Background: the arms of a drone pull out for transport. This part ends the arms whose rotors turn clockwise, and enters a socket on the body.

From the joint face:
- Inward: a 36 mm bore, 28 mm deep. A 4 mm pin stands in it, 12.5 mm from the axis and 55 degrees right of upright seen from outside; its tip is 16.2 mm from the face.
- A fixed three-pole connector, 22 x 8 mm, upright on the axis and square at its lower end, has its flange 26 mm from the face.
- Outward: the arm tube, 37.1 mm bore, starts at 4 mm.
- A loose collar with a 39.9 mm hole presses the part home from behind.
- The pin alone sets the rotor upright, within 0.25 degrees; it must not disturb the centring.
- Load: 73 N upward, 462 mm out.
- No rain may pass, nor any swelling.

900 pieces a year.

The spigot does the main work. It is 35.95 mm across and 26 mm long, so it slides in by hand with 0.05 mm of play. At the joint face it carries 73 x 462 = 33.7 N m, and 33,700 / 2,097 mm³ = 16 MPa, which suits glass-filled PBT. That plastic hardly swells in rain. It is moulded, and the fits are then turned.

The pin's slot is 4.04 mm wide but 4.9 mm long radially. So it fixes only the angle, and the spigot alone centres the arm. The slot gives 0.02 mm each way and the spigot's play another 0.025 mm, and 0.045 / 12.5 makes 0.2 degrees, within the 0.25 allowed. A 35.85 mm spigot and a 4.08 mm slot would give 0.115 mm, or 0.5 degrees. So the spigot is turned to no less than 35.95 mm, and the slot milled to no more than 4.04 mm. The slot is 11 mm deep, blind inside a boss, so no water passes, and its edge is chamfered to find the pin.

An O-ring groove, 2 mm wide, lies 19 mm in. The 42 mm flange, 4 mm thick, gives the collar a ledge. Behind it a 36.8 mm shank goes 28 mm into the tube, bonded and held by four rivets. The connector is bonded in a 2.5 mm end wall.

The part in build123d (millimetres):

```python
"""CW plug. Its key slot lies on the other side of the connector from a CCW plug's, so it goes into a CW socket only.
The origin lies on the axis in the joint face; z points outward along the arm, and x points up."""

import math
from build123d import *

CCW, CW = 1, -1  # a rotor's hand, seen from above; the arm's speed controller and propeller are set to it
BOND = 0.1  # epoxy line between machined faces
JOINT_X = 338
SPIGOT_D, SPIGOT_L, SPIGOT_PLAY = 36, 26, 0.05  # this play and the key slot's let the rotor tilt 0.2 degrees
BULKHEAD_T = 2.5
PLUG_FLANGE_D, PLUG_FLANGE_T = 42, 4
PLUG_SHANK_L, PLUG_BORE_D = 28, 30
SEAL_Z = -19
GROOVE_D, GROOVE_W = 33.6, 2
KEY_R = 12.5
KEY_AZ = 55
KEY_BOSS_D = 8
KEY_WAY, KEY_WAY_L, KEY_LEAD_IN = (4.9, 4.04), 11, 0.5  # a radial slot, so that the spigot alone centres the arm
CONTACT_W = 22
CONTACT_T = 8
CONTACT_CORNER = 0.5
SKIN_RIVETS = 4
SKIN_HOLE_D = 2.5
SKIN_GRIP = 3.5
DRAFT = 0.6
CORE_DRAFT = 1
ROOT_R = 1  # where a bulkhead meets its wall
TUBE_D, TUBE_WALL = 38.1, 0.5
TUBE_RIVET_X = 358
UP = (Align.CENTER, Align.CENTER, Align.MIN)
DOWN = (Align.CENTER, Align.CENTER, Align.MAX)
Z = Vector(0, 0, 1)


def polar(r, degrees):
    return Vector(r * math.cos(math.radians(degrees)), r * math.sin(math.radians(degrees)))


def drafted(length, degrees=DRAFT):
    return length * math.tan(math.radians(degrees))


def round_arm(x, r):
    """The four skin rivets at x along an arm: above, below and on each side."""
    return [Pos(x, 0, 0) * Rot(k * 360 / SKIN_RIVETS, 0, 0) * Pos(0, 0, r) for k in range(SKIN_RIVETS)]


JOINT = Location(Plane((JOINT_X, 0, 0), x_dir=(0, 0, 1), z_dir=(1, 0, 0)))
KEYS = {hand: polar(KEY_R, hand * KEY_AZ) for hand in (CCW, CW)}
PLUG_SHANK_R = TUBE_D / 2 - TUBE_WALL - 1.5 * BOND
LEAD_IN = 0.6


def skin_holes(x, r):
    """Places of the rivet holes in a socket or plug."""
    return [JOINT.inverse() * at for at in round_arm(x, r)]


def contact_outline(margin):
    """The connector's body, margin larger all round: square at the plus pole and round at the minus pole, so that each half goes in one way round only."""
    with BuildSketch() as outline:
        SlotOverall(CONTACT_W + 2 * margin, CONTACT_T + 2 * margin)
        RectangleRounded(CONTACT_W / 2 + margin, CONTACT_T + 2 * margin, CONTACT_CORNER + margin, align=(Align.MAX, Align.CENTER))
    return outline.sketch


def plug_moulding(hand):
    """The plug without its drilled holes and its key slot."""
    spigot, end, floor = (SPIGOT_D - SPIGOT_PLAY) / 2, PLUG_FLANGE_T + PLUG_SHANK_L, BULKHEAD_T - SPIGOT_L
    tip = PLUG_SHANK_R - drafted(PLUG_SHANK_L)
    with BuildPart() as plug:
        with BuildSketch(Plane.XZ) as section:
            Polygon((0, -SPIGOT_L), (spigot - LEAD_IN, -SPIGOT_L), (spigot, LEAD_IN - SPIGOT_L), (spigot, 0), (PLUG_FLANGE_D / 2, 0),
                    (PLUG_FLANGE_D / 2 - drafted(PLUG_FLANGE_T), PLUG_FLANGE_T), (PLUG_SHANK_R, PLUG_FLANGE_T), (tip, end - LEAD_IN), (tip - LEAD_IN, end),
                    (PLUG_BORE_D / 2 + drafted(end - floor, CORE_DRAFT), end), (PLUG_BORE_D / 2, floor), (0, floor), align=None)
            fillet([v for v in section.vertices() if v.X > 1 and abs(v.Y - floor) < 0.01], ROOT_R)
            with Locations((GROOVE_D / 2, SEAL_Z)):  # O-ring groove
                Rectangle(GROOVE_W, GROOVE_W, align=(Align.MIN, Align.CENTER), mode=Mode.SUBTRACT)
        revolve(axis=Axis.Z)
        with Locations(KEYS[hand] + Z * floor):  # keeps the key's slot blind, and the bulkhead tight
            Cone(KEY_BOSS_D / 2, KEY_BOSS_D / 2 - 2 * drafted(KEY_WAY_L), KEY_WAY_L, align=UP)
        with BuildSketch(Plane.XY.offset(-SPIGOT_L)):
            add(contact_outline(BOND / 2))
        extrude(amount=BULKHEAD_T, mode=Mode.SUBTRACT)
    return plug.part


hand = CW

with BuildPart() as plug:
    add(plug_moulding(hand))
    with BuildSketch(Plane.XY.offset(-SPIGOT_L)):
        with Locations(KEYS[hand]):
            SlotOverall(*KEY_WAY, rotation=hand * KEY_AZ)
    extrude(amount=KEY_WAY_L, mode=Mode.SUBTRACT)
    chamfer(plug.faces().sort_by(Axis.Z)[0].inner_wires().sort_by_distance(KEYS[hand])[0].edges(), KEY_LEAD_IN)
    with Locations(*skin_holes(TUBE_RIVET_X, TUBE_D / 2)):
        Cylinder(SKIN_HOLE_D / 2, SKIN_GRIP + 1, align=DOWN, mode=Mode.SUBTRACT)

result = plug.part
```
